Between two acetal gears in the drive of a robot vacuum's side brush runs a middle gear, free on a fixed 1.5 mm steel pin, greased and shut in. With heights from the back of the case, a pinion of 10 teeth, module 0.5, shifted out by 0.3, with teeth from 3.8 to 7.1 mm, drives it at 3.1 : 1 from 10.22 mm away, and it drives a wheel of 45 teeth, module 0.5, shifted in by 0.3, from 7.7 to 10.5 mm high and 16 mm away, at 2.37 : 1. Another wheel passes underneath with its top at 3.8 mm and its edge 2.34 mm from this gear's axis; 3.4 mm posts hold the pin up to 3.15 mm and from 9.45 mm on, and the lid is at 11.1 mm, but for a 6 mm pad round the upper post at 10.85 mm. Stall torque is 60 mN m, yearly need 300,000.

Both neighbours are acetal, so this gear is nylon: unlike plastics wear each other less. It is moulded in one piece, with 31 teeth on a 2.3 mm face and 19 above. At stall the upper teeth carry 60 / 4.75 = 13 N, or 13 / (2.8 x 0.5 x 0.3) = 31 MPa.

The wheel starts at 4.6 mm, 0.8 mm over the one below. Its hub reaches down to 3.3 mm and up to 9.3 mm, so the 1.6 mm bore guides it over 6 mm and it rocks by about 1 degree.

The upper post comes down below the top of the pinion, so the pinion is cored out round the hub to let it in. That also leaves an even 1.2 mm wall under the teeth in place of a thick lump that would sink. The pinion runs 0.2 mm past its wheel. A step 0.3 mm deep in its rim hides three gate marks.

The model, in build123d:

```python
"""Second gear. z = 0 is the wheel's underside, 4.6 mm above the back of the case; FIRST_Z, SECOND_Z and HUB_TOP count from that back."""

from collections import namedtuple
from math import acos, cos, pi, radians, sin, tan
from build123d import *

BORE_DRAFT = 0.5
LEAD_IN, BREAK, INSIDE_R = 0.3, 0.2, 0.3  # at the mouth of a bore, on small edges, in hidden corners
Stage = namedtuple("Stage", "module pinion wheel face")
FIRST = Stage(0.4, 10, 38, 1.8)
SECOND = Stage(0.5, 10, 31, 2.3)
THIRD = Stage(0.5, 19, 45, 2.8)
PRESSURE_ANGLE = 20
SHIFT = 0.3  # pinions out, wheels in, in modules
PINION_THINNING, WHEEL_THINNING = 0.02, 0.08  # together the backlash of a mesh
LEVEL_GAP = 0.8  # between one wheel and the next; end float and rocking take 0.6 of it at most
OVERRUN = 0.2  # of a pinion past its wheel
FIRST_Z = 2  # underside of the first wheel
SECOND_Z = FIRST_Z + FIRST.face + LEVEL_GAP
GEAR_BORE, HUB_D = 1.6, 3.4
SECOND_HUB_Z = -1.3
HUB_TOP = 9.3  # the hub runs up to the upper post, so that the gear is guided over four times its pin's diameter
SECOND_HUB_H = HUB_TOP - SECOND_Z
RIM_T, WEB_T = 1.2, 1.1
GATE_SINK = 0.3  # a gate's mark lies so far under the face round it
BORE_SLOPE = tan(radians(BORE_DRAFT))


def rising(sketch, z):
    """The sketch's faces at that height, looking up, along +Z."""
    return [f if f.normal_at().Z > 0 else -f for f in sketch.moved(Pos(0, 0, z)).faces()]


def half_section(*points):
    """A profile of (radius, z) points, to be turned about Z; a third number rounds that corner."""
    with BuildSketch(Plane.XZ) as sketch:
        with BuildLine():
            Polyline([p[:2] for p in points], close=True)
        make_face()
        for r, z, radius in (p for p in points if len(p) == 3):
            fillet(sketch.vertices().sort_by_distance((r, z, 0))[0], radius)
    return sketch.sketch


def tip_radius(module, teeth, shift):
    return module * (teeth / 2 + 1 + shift)


def root_radius(module, teeth, shift):
    return module * (teeth / 2 - 1.25 + shift)


def tooth_gaps(module, teeth, shift, thinning):
    """The gaps of an involute spur gear with rounded roots; one tooth lies on X."""
    alpha = radians(PRESSURE_ANGLE)
    pitch, root = module * teeth / 2, root_radius(module, teeth, shift)
    base, foot, top = pitch * cos(alpha), root + module / 4, tip_radius(module, teeth, shift) + module / 10
    half_tooth = (module * (pi / 2 + 2 * shift * tan(alpha)) - thinning) / (2 * pitch) + tan(alpha) - alpha

    def flank(r, side):
        roll = acos(min(base / r, 1))
        turn = side * (pi / teeth - half_tooth + tan(roll) - roll)
        return r * cos(turn), r * sin(turn)

    start = max(base, foot)
    radii = [start + (top - start) * (k / 5) ** 1.5 for k in range(6)]
    with BuildSketch() as gap:
        with BuildLine():
            ThreePointArc(flank(foot, -1), (root, 0), flank(foot, 1))
            for side in (-1, 1):
                if base > foot:
                    Line(flank(foot, side), flank(base, side))
                Spline([flank(r, side) for r in radii])
            ThreePointArc(flank(top, -1), (top, 0), flank(top, 1))
        make_face()
    with BuildSketch() as gaps:
        with PolarLocations(0, teeth, start_angle=180 / teeth):
            add(gap.sketch)
    return gaps.sketch


def pinion_gaps(stage):
    return tooth_gaps(stage.module, stage.pinion, SHIFT, PINION_THINNING)


def wheel_gaps(stage):
    return tooth_gaps(stage.module, stage.wheel, -SHIFT, WHEEL_THINNING)


def seat(diameter, z_floor, z_mouth, lead=LEAD_IN, slope=0):
    """The room of a bore with a lead-in at its mouth."""
    way, r = (1 if z_mouth > z_floor else -1), diameter / 2
    r_mouth = r + slope * abs(z_mouth - z_floor)
    with BuildPart() as part:
        revolve(half_section((0, z_floor), (r, z_floor), (r_mouth, z_mouth - way * lead), (r_mouth + lead * tan(radians(30)), z_mouth), (0, z_mouth)), Axis.Z)
    return part.part


def compound_height(driven, driving):
    return driven.face + LEVEL_GAP + driving.face + OVERRUN


def rim_radius(stage):
    """Inside of a wheel's rim."""
    return root_radius(stage.module, stage.wheel, -SHIFT) - RIM_T


def compound_gear(driven, driving, hub_z, hub_h, underside, between, topside):
    """The wheel of one stage with the pinion of the next on top. The three runs of profile lie inside the wheel's rim, between wheel and pinion, and inside the pinion."""
    wheel_tip, pinion_tip = tip_radius(driven.module, driven.wheel, -SHIFT), tip_radius(driving.module, driving.pinion, SHIFT)
    hub, top = HUB_D / 2, compound_height(driven, driving)
    with BuildPart() as gear:
        revolve(half_section((0, hub_z), *underside, (wheel_tip - BREAK, 0), (wheel_tip, BREAK), (wheel_tip, driven.face), *between,
                             (pinion_tip, driven.face), (pinion_tip, top - BREAK), (pinion_tip - BREAK, top), *topside, (hub, hub_h), (0, hub_h)), Axis.Z)
        extrude(rising(wheel_gaps(driven), 0), driven.face, mode=Mode.SUBTRACT)
        extrude(rising(pinion_gaps(driving), driven.face), top, mode=Mode.SUBTRACT)
        add(seat(GEAR_BORE, hub_h, hub_z), mode=Mode.SUBTRACT)
    return gear.part


root = root_radius(THIRD.module, THIRD.pinion, SHIFT)
hub, rim, inner, step = HUB_D / 2, rim_radius(SECOND), root - RIM_T, root - BREAK
web_z, top = SECOND.face - WEB_T, compound_height(SECOND, THIRD)
lean = (top - SECOND.face) * BORE_SLOPE

result = compound_gear(SECOND, THIRD, SECOND_HUB_Z, SECOND_HUB_H,
                     underside=[(hub, SECOND_HUB_Z), (hub, web_z, INSIDE_R), (rim, web_z, INSIDE_R), (rim, 0)],
                     between=[],
                     topside=[(step, top), (step - GATE_SINK / 2, top - GATE_SINK), (inner, top - GATE_SINK),
                              (inner - lean, SECOND.face, INSIDE_R), (hub + lean, SECOND.face, INSIDE_R)])
```
